The short rear legs of a 0.56 kg drone are hollow, hard plastic, and open at the bottom 6 mm above the ground. Design the foot that closes each one and touches down. Datum: z up from the ground, x outward from the rotor's axis, y across. The leg's wall is 1 mm. At z = 6 its opening runs from x = 3.65 to 9.73 and is 6.05 mm wide; at z = 10 it runs from x = 3.0 to 10.2 and is 7.0 mm wide. The foot should carry on the leg's taper. It takes 20 N upward in a hard landing and 10 N sideways in a skid, on gravel, grass and stone, and must not drop off in flight. Two per aircraft make 40,000 a year.

The leg's opening gets wider upward, and that can do the fastening. I mould the foot in TPE, which grips the ground, softens the landing and can be squeezed through the narrow mouth.

Outside, the foot follows the leg's taper from about 8.1 × 8.1 mm at the joint to 6.4 × 6.6 mm at the ground, with a 0.4 mm chamfer round the sole. In a 20 N landing the sole sees about 0.7 MPa.

A plug reaches 4 mm up into the leg. It is 0.2 mm larger than the hollow all the way and widens with it, to 7.4 × 7.2 mm at its top. The mouth is only about 6.1 mm across, so the plug must shrink by some 1.3 mm on the way in and then springs out behind it. No glue is needed, and a worn foot can be pulled off.

A solid plug would resist that squeeze. A tapered hole, 2.2 mm across at its bottom and 2.7 mm at the top, runs down to 2.5 mm above the ground and gives the rubber part of the room it needs. The plug's top measures about 49 mm² over its outline and the mouth 34 mm². Rubber keeps its volume, so with the hole's 6 mm² pressed shut some 9 mm² are still too much, and the plug must stretch lengthwise by over a quarter as it passes. It therefore goes in wet with soapy water, one edge first; whether a hand can do that is to be tried on the first mouldings. Whether a sideways skid can work the plug out is to be tested.

The model, in CadQuery:

```python
"""Rear foot."""

import math
import cadquery as cq

THIN = 1.0
PLAY = 0.2
ARM = {"front": dict(hinge=(41.5, -31, 51.7), rotor=(119.5, -80), knee=19, foot=0, neck=7.6, rim=14.3, panel=(-50.7, -18.6), blades=47, fold=124),
       "rear": dict(hinge=(37.5, 25, 23.5), rotor=(110, 80), knee=21, foot=-4.5, neck=5.6, rim=6.7, panel=(11.5, 43.5), blades=-41, fold=126.4)}
FOOT_H = 6
LEG = {"front": ((1.6, 12.3, 11.5), (-1.7, 5.4, 7.4)), "rear": ((0.6, 12.3, 11.2), (3.6, 10, 6.6))}  # inner face, outer face and width, at the pod and at the floor


def leg_size(end, z):
    """The leg's inner face, outer face and width at a height above the floor."""
    top = ARM[end]["hinge"][2] + ARM[end]["foot"]
    return [low + (high - low) * z / top for high, low in zip(*LEG[end])]


def leg_section(end, z, inset=0.0):
    """The leg's outline at a height above the floor, about the rotor's axis."""
    inner, outer, width = leg_size(end, z)
    inner, outer = inner + inset, outer - inset
    y, small, large = width / 2 - inset, max(1.8 - inset, 0.6), width * 0.42 - inset
    s, l = (r * (1 - math.sqrt(0.5)) for r in (small, large))  # from the corner to the middle of its arc
    return (
        cq.Workplane("XY", origin=(0, 0, z))
        .moveTo(inner + small, y)
        .threePointArc((inner + s, y - s), (inner, y - small))
        .lineTo(inner, small - y)
        .threePointArc((inner + s, s - y), (inner + small, -y))
        .lineTo(outer - large, -y)
        .threePointArc((outer - l, l - y), (outer, large - y))
        .lineTo(outer, y - large)
        .threePointArc((outer - l, y - l), (outer - large, y))
        .close()
        .val()
    )


def leg_form(end, z0, z1, inset=0.0):
    return cq.Workplane(obj=cq.Solid.makeLoft([leg_section(end, z, inset) for z in (z0, z1)], True))


def leg_centre(end, z):
    inner, outer, _ = leg_size(end, z)
    return cq.Vector((inner + outer) / 2, 0, z)


end = "rear"

part = leg_form(end, 0, FOOT_H).faces("<Z").edges().chamfer(0.4)
part = part.union(leg_form(end, FOOT_H, FOOT_H + 4, THIN - PLAY / 2))  # the plug is 0.2 tight and widens upward like the leg
centre = [leg_centre(end, z) for z in (FOOT_H + 5, 2.5)]
axis = centre[1] - centre[0]
part = part.cut(cq.Workplane(obj=cq.Solid.makeCone(1.4, 1.1, axis.Length, centre[0], axis)))

result = part
```
